An operator steers a manipulator with a small arm whose joints are force-feedback actuators. This part connects the first joint, which turns about a vertical axis, to the second, which is horizontal. Datum: the vertical axis and the top of the first actuator's output.

- First output: 40 mm face, three M5 on a 28 mm circle.
- Second actuator: case 70 mm in diameter and 85 long, axis 64 mm up. Its mounting face is 38 mm to one side, with the case pointing back over the datum.
- Its output, 40 mm in diameter, stands 16 mm out of that face and must turn freely. Three M5 on a 58 mm circle hold the case.
- Peak torque at either joint: 20 Nm. No flex should be felt at the handle.
- Indoors, in a cab. 12 a year.

Two faces at right angles suggest one folded plate, with no weld to pull them out of square. I use 10 mm S235. A torque of 20 Nm bends an 84 mm wide strip of it by only 14 MPa, so the thickness serves stiffness.

The foot has three 5.5 mm holes on the 28 circle. The upright has a 42 mm hole for the turning output, which then stands 6 mm clear on the far side, and three 5.5 mm holes on the 58 circle. It is 84 mm wide and ends 42 mm above the axis, 7 mm beyond the case above and on both sides.

The inside bend radius is 16 mm. It ends 26 mm up, and the case's underside is at 29, so the case seats flat without touching the bend. The holes are drilled after folding, because the fold would shift them.

The part in OpenSCAD (millimetres):

```openscad
// Master bracket.

$fn = 96;
eps = 0.1;

CLEAR_5 = 5.5;
MASTER_T = 10;
MASTER_RISE = 64;
MASTER_SIDE = 48;
MASTER_TOP = MASTER_RISE + 42;
MASTER_FRONT = 26;
MASTER_WIDTH = 84;
MASTER_BEND = 16;  // inside radius
MASTER_BORE = 42;

function polar(radius, angle) = radius * [cos(angle), sin(angle)];

function bolt_circle(count, d, first = 0) =
    [for (k = [0 : count - 1]) polar(d / 2, first + 360 * k / count)];

function arc(centre, radius, from, to, steps = 24) =
    [for (k = [0 : steps]) centre + polar(radius, from + (to - from) * k / steps)];

MASTER_CASE_SCREWS = bolt_circle(3, 58, 60);
MASTER_HUB_SCREWS = bolt_circle(3, 28);

// The section of the folded sheet, in y and z
module folded() {
    outer = MASTER_BEND + MASTER_T;
    centre = [outer - MASTER_SIDE, outer];
    polygon(concat(
        arc(centre, outer, 180, 270),
        [[MASTER_FRONT, 0], [MASTER_FRONT, MASTER_T]],
        arc(centre, MASTER_BEND, 270, 180),
        [[MASTER_T - MASTER_SIDE, MASTER_TOP], [-MASTER_SIDE, MASTER_TOP]]
    ));
}

// Holes through one thickness of the sheet, which starts at z = 0
module holes(d, places) {
    for (place = places)
        translate([place[0], place[1], -eps])
            cylinder(d = d, h = MASTER_T + 2 * eps);
}

module master_case_holes() {
    holes(MASTER_BORE, [[0, 0]]);
    holes(CLEAR_5, MASTER_CASE_SCREWS);
}

difference() {
    rotate([90, 0, 90])
        linear_extrude(height = MASTER_WIDTH, center = true)
            folded();
    holes(CLEAR_5, MASTER_HUB_SCREWS);
    translate([0, MASTER_T - MASTER_SIDE, MASTER_RISE])
        rotate([90, 0, 0])
            master_case_holes();
}
```
